Datum: the piston's lower face.

- Piston and rod of an oil damper in a child's prosthetic knee, 1,000 a year.
- Cylinder: 11 mm, honed to H5. With the knee straight, a bypass groove 1 mm high lies 2.8 to 3.8 mm below the datum; the oil under the piston leaves freely by it until the piston covers it. The stroke is 9.9 mm, and no sliding seal is wanted on the piston.
- Rod: runs in a 5 mm guide and through an O-ring of 5 mm bore, which is pushed on over the top end.
- Top: screws into the M4 hole of an eye that begins at 44.2 mm; 6.2 mm is available. It must be held from above while the eye is tightened.
- Inside: a relief valve with a seat 3.5 mm across and 2 mm long, a 2.5 mm ball, and a spring 2.7 mm across and 6 mm long.
- Damping should come in gradually over the first part of the stroke.
- Loads: 950 N push, 1,800 N pull.

Since nothing but the fit seals the piston, it must stay concentric with the rod. I turn both from one bar of 420 stainless, harden it and grind it. The piston is 10.98 mm across, within 0.005 mm, and 3.5 mm long. Three notches, 0.3 mm deep at the lower face, taper out over 2.5 mm and so close gradually.

The rod is 4.96 mm. Its lower end is bored 3 mm for the relief valve, with a 1.2 mm cross hole as outlet. About 10 mm² is left there, so the worst pull of 1,800 N gives some 180 MPa. The thread's 3 mm relief sees 1,800 / 7.1 = 255 MPa in the worst pull, which suits hardened steel.

A 30° cone below the M4 thread leads the rod into its O-ring and seats the eye. A 2 mm hex socket in the end holds the rod.

The part in CadQuery (millimetres):

```python
"""Piston rod. z points up the rod from the pin in the damper's foot, 28.8 mm below the piston's lower face."""

from math import radians, sqrt, tan
import cadquery as cq

LEAD_IN = 0.3
BORE_D = 11
ROD_D = 5
ROD_ROOT_R = 0.5
ROD_PLAY = 0.04
PISTON_PLAY = 0.02
KEY_PLAY = 0.04
VALVE_LEAD = 0.2
SEAL_LEAD_ANGLE = 30
PISTON_Z, PISTON_L, NOTCHES, NOTCH_D, NOTCH_DEPTH, NOTCH_L = 28.8, 3.5, 3, 1.5, 0.3, 2.5  # 1 mm of spare stroke at each end; the notches taper to nothing
NEST_D = 3
KEY_AF, KEY_DEPTH, KEY_DRILL = 2, 1.6, 2.2  # socket for a 2 mm hex key
BALL_D = 2.5
SEAT_D, SEAT_BORE, SEAT_L, RELIEF_SPRING_L, RELIEF_OUT_Z = 3.5, 1.2, 2, 6, 33.7
EYE_Z = 73
STUD_D = 4
STUD_L = 6.2
STUD_RELIEF = 1.1
RELIEF_SPRING = dict(wire=0.5, outer=2.7, active_coils=6, free_length=7.15)  # 11.3 N
LEAD_SLOPE = tan(radians(SEAL_LEAD_ANGLE))
CONE_TOP = EYE_Z + (ROD_D - ROD_PLAY - STUD_D) / 2 / LEAD_SLOPE  # the cone leads the rod into its seal, and seats the eye


def ball_rise(bore):
    """How far a valve ball's centre stands off the mouth of a bore that it lies in."""
    return sqrt(BALL_D**2 - bore**2) / 2


RELIEF_BALL_Z = PISTON_Z + SEAT_L + ball_rise(SEAT_BORE)
RELIEF_SPRING_Z = RELIEF_BALL_Z + ball_rise(RELIEF_SPRING["outer"] - 2 * RELIEF_SPRING["wire"])
RELIEF_TOP = RELIEF_SPRING_Z + RELIEF_SPRING_L


def half_profile(*points):
    """The sketch (r, z) of something that is round about z."""
    return cq.Workplane("XZ").polyline(points).close()


def turned(*points):
    return half_profile(*points).revolve(360, (0, 0), (0, 1))


def key_socket(top):
    """The socket for a hex key in an end at z = top, with its pilot hole."""
    pilot = turned((0, top), (KEY_AF / 2, top), (KEY_AF / 2, top - KEY_DRILL), (0, top - KEY_DRILL - KEY_AF / 2 * tan(radians(20))))
    hexagon = cq.Workplane("XY", origin=(0, 0, top)).polygon(6, 2 * (KEY_AF + KEY_PLAY) / sqrt(3))
    return pilot.union(hexagon.extrude(-KEY_DEPTH))


def notch_path():
    """Both ends (r, z) of the middle of the cutter that makes a notch in the piston."""
    touch = (BORE_D - PISTON_PLAY + NOTCH_D) / 2
    return [(touch - NOTCH_DEPTH * share, PISTON_Z + NOTCH_L * (1 - share)) for share in (1.2, -0.2)]


def make_piston_rod():
    r, piston, top = (ROD_D - ROD_PLAY) / 2, (BORE_D - PISTON_PLAY) / 2, PISTON_Z + PISTON_L
    stud, neck, end, seat = STUD_D / 2, STUD_D / 2 - 0.5, EYE_Z + STUD_L, PISTON_Z + SEAT_L
    (r0, z0), (r1, z1) = notch_path()
    rod = turned((0, RELIEF_TOP), (NEST_D / 2, RELIEF_TOP), (NEST_D / 2, seat), (SEAT_D / 2, seat), (SEAT_D / 2, PISTON_Z), (piston - VALVE_LEAD, PISTON_Z),
                 (piston, PISTON_Z + VALVE_LEAD), (piston, top), (r, top), (r, EYE_Z), (stud, CONE_TOP), (neck, CONE_TOP), (neck, CONE_TOP + STUD_RELIEF),
                 (stud, CONE_TOP + STUD_RELIEF), (stud, end - LEAD_IN), (stud - LEAD_IN, end), (0, end))
    rod = (
        rod.edges("%CIRCLE")
        .filter(lambda e: abs(e.Center().z - top) < 0.01 and abs(e.radius() - r) < 0.01)
        .fillet(ROD_ROOT_R)
    )

    circle = cq.Wire.makeCircle(NOTCH_D / 2, cq.Vector(r0, 0, z0), cq.Vector(0, 0, 1))
    notch = cq.Workplane(obj=cq.Solid.extrudeLinear(cq.Face.makeFromWires(circle), cq.Vector(r1 - r0, 0, z1 - z0)))
    for i in range(NOTCHES):
        rod = rod.cut(notch.rotate((0, 0, 0), (0, 0, 1), i * 360 / NOTCHES))

    relief = cq.Workplane("XZ", origin=(0, 0, RELIEF_OUT_Z)).circle(SEAT_BORE / 2).extrude(ROD_D / 2, both=True)
    return rod.cut(relief).cut(key_socket(end))


result = make_piston_rod()
```
